Background: a robot's mast slides down over an upright square socket. The mast's cable plugs into a round receptacle on top of that socket. This part carries the receptacle.

Requirements, from the socket's centre line:
- Socket: 73 mm square outside, 53 mm inside, with two M4 threads in its top edge at ±31.5 mm.
- The mast's inside, 74 mm square, must pass over everything.
- Receptacle: M32 thread, 38 mm flange above, and below a nut 44 mm across its corners.
- Plugging and unplugging by hand: allow 100 N down or up.
- Sheltered from rain, but damp.
- 60 a year.

A flat plate does it: 5052-H32 sheet, 2 mm thick, laser-cut, with nothing to bend. The alloy stands damp without paint.

Pushing down, the lid rests on the socket's wall all round. Pulling up is the harder case, for then only the two screws hold it: 50 N × 31.5 mm across the 39.5 mm of metal beside the big hole, with a section modulus of 26 mm³, is 60 MPa. That is about a third of the alloy's yield.

It is 72 mm square with 6 mm corners, so it stays 0.5 mm inside the socket's faces and the mast can't catch it on the way down. The middle hole is 32.5 mm for the M32 thread. The screw holes are 4.5 mm, which lets the lid shift a little to sit square.

CAD program (CadQuery, mm):

```python
"""Socket lid."""

import cadquery as cq

SIDES = (1, -1)  # left, right
CLEAR = {3: 3.4, 4: 4.5, 5: 5.5, 6: 6.6, 8: 9, 10: 11}  # ISO 273 medium clearance holes
SOCKET = 73
SOCKET_T = 10
LID = 72
LID_T = 2
LID_SCREWS = [(s * (SOCKET - SOCKET_T) / 2, 0) for s in SIDES]
RECEPTACLE = (32, 22, 38, 28, 18)
COLLAR_R = 6


def square_plate(size, thickness, holes):
    plate = (
        cq.Workplane("XY")
        .box(size, size, thickness, centered=(True, True, False))
        .edges("|Z")
        .fillet(COLLAR_R)
    )
    for places, d in holes:
        plate = (
            plate.faces(">Z")
            .workplane(origin=(0, 0, thickness))
            .pushPoints(places)
            .hole(d)
        )
    return plate


def make_socket_lid():
    return square_plate(LID, LID_T, [(LID_SCREWS, CLEAR[4]), ([(0, 0)], RECEPTACLE[0] + 0.5)])


result = make_socket_lid()
```
